- Carries one fixed castor under a rear corner of a steel dolly frame, and lets a jack pass.
- Datum: frame centre, x to the side, y to the rear. The frame's underside is 40 mm wide, flat but for edges rounded to 4 mm, with outer faces at x = 595 and y = 595. Its corner is cut off 90 mm along each side.
- Castor: centre at (432, 470), four M10 × 16 screws on 80 in x by 105 in y, flange 5 mm thick. There is no access for nuts from above.
- Jack sleeve: 50 mm diameter, upright at (524, 436).
- Load: 5.3 kN upward at the castor if the dolly rocks on two wheels.
- Needed: four a year, for indoor use.

The castor stands 85 mm inside the rear member, and 89 mm from the flat that the plate bears on, so the plate works as a bracket. If only the straight 128 mm along that member held it, 12 mm plate would see 5,300 × 89 / (128 × 12² / 6) = 154 MPa, under the 235 MPa yield of S235. The weld to the side member helps as well.

That thickness also takes 11 mm of thread, more than the M10's diameter, so the castor's screws need no nuts.

The outline is cut by laser and follows the frame's cut corner. It stays at least 5 mm inside the frame's outer faces, which leaves a step for the fillet weld. On the straight sides only 1 mm of that step is flat and the rest is the tube's rounded edge, so the weld must lap onto the round. The jack's hole is 50.4 mm, so the sleeve slides through with 0.2 mm a side and is steadied there. The four holes are drilled and tapped after cutting.

CAD program (CadQuery, mm):

```python
"""Rear castor plate."""

import cadquery as cq

FRAME_HALF, FRAME_CUT = 595, 90  # a square with its corners cut off
PLATE_T = 12  # thickness
CASTOR_BOLTS = (105, 80)
REAR_CASTOR = (432, 470)
JACK_AT = (524, 436)
SLEEVE_D = 50

PLATE_EDGE = FRAME_HALF - 5

edge, cut = PLATE_EDGE, PLATE_EDGE - FRAME_CUT
outline = [(360, 385), (edge, 385), (edge, cut), (cut, edge), (360, edge)]

result = (
    cq.Workplane("XY")
    .polyline(outline)
    .close()
    .pushPoints([JACK_AT])
    .circle((SLEEVE_D + 0.4) / 2)
    .center(*REAR_CASTOR)
    .rarray(*CASTOR_BOLTS[::-1], 2, 2)
    .circle(10 / 2)  # tapped
    .extrude(PLATE_T / 2, both=True)
)
```
